A pool cleaner carries a foam float in an open pod. We need the lid, 60,000 a year.

Measure x from the cleaner's middle (rear positive), z from the floor.
- The pod's rim runs from x −49 to +6. Seen from the side it passes (−62, 201.3), (−19, 197.5) and (16, 179.5). It is about 63 mm wide in front and 26 mm behind; the walls are about 3 mm thick.
- Each side wall has a slot at x −23.5, 6.4 mm wide, from z 181 to 192. The wall's inner face is about 22.3 mm from the middle plane at the slot's top edge, and leans in to about 19 mm at its bottom.
- The foam's top is a sphere of radius 208.4 mm about x −115, z 26.5. It must not rattle.
- The float lifts 0.5 N. Side knocks from walls and hands must not load the fastening.
- Chlorinated water, full sun. Fitted from above without tools.
- Leave a field for an emblem.

The lid sits in the sun and must keep its shape, so it is injection moulded in ASA with a 2 mm wall. Its lower edge follows the kinked rim, and the mould parts along that same line. The inside of the crown has a radius of 208 mm, which alone would press the foam by 0.4 mm while the lid is held down on the rim. But the hooks catch 0.3 mm below the slots' top edges, so the foam lifts the lid by that much and would keep a squeeze of only about 0.1 mm, too little to be sure that it won't rattle. So three ribs, about 1 mm thick, run across the inside of the crown, with their edges at a radius of 207 mm; they leave a squeeze of about 1.1 mm.

Two hooks hang from pads on the side walls and catch under the top edges of the pod's slots. Their barbs are undercut, so the mould needs a slide at each side, just below the parting line. They are only about 1 mm thick so that they can spring in, which makes them poor at taking knocks. Five ribs do that instead: one in front and two at each side, up to 1.4 mm thick at the root and about 1 mm at the tip. Their tips stand 2 to 2.5 mm inside the pod's mouth with 0.15 mm of play, so a side push goes from rib to wall. They also lead the lid in. The emblem gets a field raised by 1.5 mm on the crown. A solid crown would be 3.5 mm thick there, which takes about three times as long to cool as 2 mm and can sink or warp. So the inside is hollowed by 1.5 mm under the field, and the ribs that press the foam run on across the hollow. The hollow ends 2 mm inside the field's edge; if it ran right out to the edge, only 0.5 mm of wall would be left there.

The model, in FreeCAD:

```python
"""Pod cap."""

import math
import FreeCAD as App
import Part
from FreeCAD import Vector

DRAFT = 0.75
WALL = 2.7
TUBE_ANGLE = 45
TUBE_Z = 35  # height at which the axis of the cleaner's flow tube crosses x 0; the tube leans to the rear, and the pod's core draws out along it
TUBE = App.Placement(Vector(0, 0, TUBE_Z), App.Rotation(Vector(0, 1, 0), 90 - TUBE_ANGLE))
POD = [(150, -31, -21, 9, 7.5), (159, -34, -12.5, 15.5, 9), (171, -38.5, -1.5, 21, 10.5), (187, -44, 6.5, 26.5, 12.5), (204, -49.5, 8.5, 32, 14)]
POD_MOUTH = [(-160, 36), (-129.5, 23.4), (-118.5, 18.8), (-108, 13.4), (-103.5, 10.4), (-101.8, 6.5)]  # seen down the tube: x, half width
POD_LIP = [(-62, 201.3), (-19, 197.5), (16, 179.5)]
CAP = [(178, -54.5, 8.5, 33.5, 13), (226, -36.5, 6, 24.5, 10.5)]
EMBLEM_FIELD = [(200, -36, -3, 20.5, 10), (224, -32, -6, 17, 7.5)]
CAP_WALL, CROWN_R, CROWN_AT, EMBLEM = 2, 210, (-115, 0, 26.5), 1.5
POD_SLOT_X, POD_SLOT_W, POD_SLOT_Z = -23.5, 6, (181, 192)
HOOK_Y, HOOK_THICK, HOOK_BARB, HOOK_TURN = 21.3, 0.95, 0.75, 16
GUIDES = [((-42.5, 0, 197.5), 180), ((-36, 24, 196.5), 100), ((-10, 16, 190.5), 68)]  # the cap's ribs: inner corner of the tip, and the way to the wall
GUIDE_REACH, GUIDE_THICK, GUIDE_HEIGHT, GUIDE_PLAY = 6, 1.4, 17, 0.15
PRESS_RIBS = [(-27, 212, 18), (-19, 208, 15.5), (-11, 204, 12)]  # the ribs that press the foam: x, a height just below the edge, half length
PRESS_THICK, PRESS_DEPTH = 1, 1  # their depth counts from the crown's inside


def prism(points, depth):
    """A closed outline through these points, extruded by a vector."""
    return Part.Face(Part.makePolygon(points + points[:1])).extrude(depth)


def drafted(corners, root, tip, draft):
    """A prism from z root down to z tip that thins on all sides; its corners (x, y) run counterclockwise."""
    points = [Vector(x, y, 0) for x, y in corners]
    inset = (root - tip) * math.tan(math.radians(draft))
    up = Vector(0, 0, 1)
    upper, lower = [], []
    for a, p, b in zip(points[-1:] + points[:-1], points, points[1:] + points[:1]):
        n = up.cross((p - a).normalize())
        m = up.cross((b - p).normalize())
        upper.append(p + Vector(0, 0, root))
        lower.append(p + (n + m) * (inset / (1 + n.dot(m))) + Vector(0, 0, tip))
    return Part.makeLoft([Part.makePolygon(w + w[:1]) for w in (upper, lower)], True, True)


def rib(span, thick, root, tip):
    """A rib along z that spans these x, thinning from its root to its tip."""
    (a, b), t = span, thick / 2
    return drafted([(a, -t), (b, -t), (b, t), (a, t)], root, tip, DRAFT)


def placed(shape, x, y, z, turn):
    """The shape turned about z, then moved."""
    return shape.rotated(Vector(0, 0, 0), Vector(0, 0, 1), turn).translated(Vector(x, y, z))


def round_corner(a, b, corner, radius):
    """Start, middle and end of the fillet between two circles that meet at a corner."""
    da, db = a.Radius - radius, b.Radius - radius
    way = b.Center - a.Center
    gap = way.Length
    way = way * (1 / gap)
    along = (da**2 - db**2 + gap**2) / (2 * gap)
    across = Vector(-way.y, way.x, 0) * math.sqrt(da**2 - along**2)
    foot = a.Center + way * along
    center = min((foot + across, foot - across), key=lambda p: (p - corner).Length)
    start = a.Center + (center - a.Center) * (a.Radius / da)
    end = b.Center + (center - b.Center) * (b.Radius / db)
    middle = center + (corner - center).normalize() * radius
    return start, middle, end


def pod_section(z, front, rear, wide, narrow):
    """A wedge with bowed sides and round corners."""
    bow, corner = wide / 8, min(3.5, (rear - front) / 4)

    def flip(p):
        return Vector(p.x, -p.y, p.z)

    a = Vector(front + bow, wide, z)
    side = Vector((front + rear) / 2, (wide + narrow) / 2 + (rear - front) / 16, z)
    b = Vector(rear - narrow / 10, narrow, z)
    nose, tail = Vector(front, 0, z), Vector(rear, 0, z)
    side_circle = Part.Circle(a, side, b)
    a1, a2, a3 = round_corner(Part.Circle(flip(a), nose, a), side_circle, a, corner)
    b1, b2, b3 = round_corner(side_circle, Part.Circle(b, tail, flip(b)), b, corner)
    arcs = [
        (a1, a2, a3),
        (a3, side, b1),
        (b1, b2, b3),
        (b3, tail, flip(b3)),
        (flip(b3), flip(b2), flip(b1)),
        (flip(b1), flip(side), flip(a3)),
        (flip(a3), flip(a2), flip(a1)),
        (flip(a1), nose, a1),
    ]
    return Part.Wire([Part.Arc(*arc).toShape() for arc in arcs])


def lofted(rows, inset=0.0):
    sections = [pod_section(z, front + inset, rear - inset, wide - inset, narrow - inset) for z, front, rear, wide, narrow in rows]
    return Part.makeLoft(sections, True, False, False, 8)


def over_lip(side=1):
    """All that lies above the pod's rim, or below it."""
    corners = [*POD_LIP, (POD_LIP[-1][0], 200 + side * 60), (POD_LIP[0][0], 200 + side * 60)]
    return prism([Vector(x, -45, z) for x, z in corners], Vector(0, 90, 0))


def pod_room(wall=WALL):
    """The float's room. Its core draws out along the tube."""
    room = lofted([(z, front + wall, rear + 6, wide - wall, narrow - wall + 0.6) for z, front, rear, wide, narrow in POD])
    half = [(x + WALL - wall, y + WALL - wall) for x, y in POD_MOUTH]
    core = drafted([(x, -y) for x, y in half] + half[::-1], 112, 112 - 70, 0.6)
    core.Placement = TUBE
    return room.common(core)


def crown(extra=0.0):
    ball = Part.makeSphere(CROWN_R + extra)
    ball.Placement = App.Placement(Vector(*CROWN_AT), App.Rotation(Vector(1, 0, 0), 90))
    return ball


def cap_room():
    room = lofted(CAP, CAP_WALL).common(crown(-CAP_WALL))
    # a hollow under the emblem's field keeps the wall even
    hollow = lofted(EMBLEM_FIELD, CAP_WALL).common(crown(EMBLEM - CAP_WALL))
    return room.fuse(hollow).removeSplitter()


def hook_body(corners):
    """An outline (outward, z) across the pod's wall at +y, as wide as its slot allows."""
    (low, catch), top = POD_SLOT_Z, CAP[-1][0]
    body = prism([Vector(-POD_SLOT_W, u, v) for u, v in corners], Vector(2 * POD_SLOT_W, 0, 0))
    body = placed(body, POD_SLOT_X, HOOK_Y, 0, -HOOK_TURN)
    return body.common(placed(rib((0, 40), POD_SLOT_W - 0.4, top, low), POD_SLOT_X, 0, 0, 90))


def hook_pad():
    """The pad on the cap's side wall that carries the hook."""
    (low, catch), top = POD_SLOT_Z, CAP[-1][0]
    lean = -math.tan(math.radians(0.6))
    return hook_body([(12, catch), (12, top), (lean * (top - low), top), (lean * (catch - low), catch)])


def cap_hook():
    """Hangs from a pad on the cap's side wall, at +y, parallel to the pod's wall, and catches in its slot."""
    (low, catch), rim = POD_SLOT_Z, POD_LIP[0][1]
    tip, lean = HOOK_THICK + HOOK_BARB, -math.tan(math.radians(0.6))
    return hook_body([(lean * 0.6, low + 0.6), (0.9, low + 0.6), (tip, catch - 1.1), (tip, catch - 0.3), (HOOK_THICK, catch - 0.3),
                      (HOOK_THICK, rim), (lean * (rim - low), rim)])


def both_hands(shape):
    """The shape and its mirror image at -y."""
    return [shape, shape.mirror(Vector(0, 0, 0), Vector(0, 1, 0))]


def cap_blank():
    cap = lofted(CAP).common(crown())
    edges = [e for f in cap.Faces if isinstance(f.Surface, Part.Sphere) for e in f.Edges]
    cap = cap.makeFillet(2.5, edges)
    # raised field for the emblem
    field = lofted(EMBLEM_FIELD).common(crown(EMBLEM))
    return cap.fuse(field).removeSplitter().cut(over_lip(-1))


def cap_guides():
    """Ribs square to the cap's wall, one in front and two at each side."""
    return [placed(rib((0, GUIDE_REACH), GUIDE_THICK, GUIDE_HEIGHT, 0), x, side * y, z, side * turn)
            for (x, y, z), turn in GUIDES for side in ((1, -1) if y else (1,))]


def press_ribs():
    """Ribs across the inside of the crown, whose edges press the foam."""
    inside = crown(-CAP_WALL - PRESS_DEPTH)
    return [placed(rib((-half, half), PRESS_THICK, 5.5, 0), x, 0, z, 90).cut(inside) for x, z, half in PRESS_RIBS]


guides = cap_guides()
room = cap_room().cut(guides + press_ribs() + both_hands(hook_pad()))
cap = cap_blank().cut(room)
# the ribs' tips stand in the pod's mouth, and keep a side push off the hooks
mouth = pod_room(WALL + GUIDE_PLAY)
tips = [guide.common(mouth).cut(over_lip()) for guide in guides]

result = cap.multiFuse(tips + both_hands(cap_hook())).removeSplitter()
Part.show(result)
```
